- Closes one end of an argon-filled gas trap for up to a year in storage; leak limit 1e-6 mbar l/s. The user removes it with two spanners and fingers.
- Datum: the mouth of the brass end fitting, outward positive.
- Inside the mouth, a 45° chamfer runs from 8.9 mm in diameter at 0 to 8.0 mm at -0.5. Below it a 20° a side seat narrows to 6.5 mm at -2.5. That seat later seals a tube and mustn't be touched.
- A standard tube nut, 7/16-20 UNF, holds the plug. It is 12.7 mm long and 10.4 mm deep inside, with a 9.9 mm thread core and a 6.55 mm hole through its end.
- The nut must stay off the fitting's hexagon, at -9.5.
- Nut torque up to 10 N m, about 4.5 kN of thrust.
- 8,000 a year.

A year's storage rules out a plastic cap, which lets air through. Solid brass C360 doesn't, and it turns from rod in one set-up, with the cone finished in a single pass.

The cone is 45°, to match the chamfer. It can't wedge at any friction below 1, so the plug lifts out freely. Its tip is 6.9 mm across at -1, clear of the tube's seat. At 10 N m the contact band, about 12.5 mm² seen along the axis, bears some 360 MPa. Both faces yield a little and bed together, which first samples must show is harmless to the seat below.

The head is 9.2 mm across, to pass the nut's thread, and 3.5 mm high. That height holds the nut 2.6 mm off the hexagon with about 6 mm of thread engaged. A 6.35 mm shank centres the plug in the nut's hole, and a 4.5 mm stub stands 4 mm beyond.

CAD program (OpenSCAD, mm):

```openscad
// Plug. z = 0 lies in the fitting's mouth.

$fn = 96;

EDGE = 0.3;
TUBE_D = 6.35;
ENTRY_D = 8.9;  // a 45 degree chamfer, on which the plug seals without wedging or marking the seat
NUT_L = 12.7;
NUT_DEPTH = 10.4;
PLUG_HEAD_D = 9.2;
PLUG_HEAD_L = 3.5;
PLUG_TIP_L = 1;
STUB_D = 4.5;
STUB_L = 4;
STUB_ROOT_L = 1.2;
PLUG_TIP_D = ENTRY_D - 2 * PLUG_TIP_L;
PLUG_CONE_END = (PLUG_HEAD_D - ENTRY_D) / 2;
PLUG_SHANK_END = PLUG_HEAD_L + NUT_L - NUT_DEPTH;
PLUG_END = PLUG_SHANK_END + STUB_L;

module plug() {
    rotate_extrude()
        polygon([
            [0, -PLUG_TIP_L],
            [PLUG_TIP_D / 2, -PLUG_TIP_L],
            [PLUG_HEAD_D / 2, PLUG_CONE_END],
            [PLUG_HEAD_D / 2, PLUG_HEAD_L],
            [TUBE_D / 2, PLUG_HEAD_L],
            [TUBE_D / 2, PLUG_SHANK_END],
            [STUB_D / 2, PLUG_SHANK_END + STUB_ROOT_L],
            [STUB_D / 2, PLUG_END - EDGE],
            [STUB_D / 2 - EDGE, PLUG_END],
            [0, PLUG_END]
        ]);
}

plug();
```
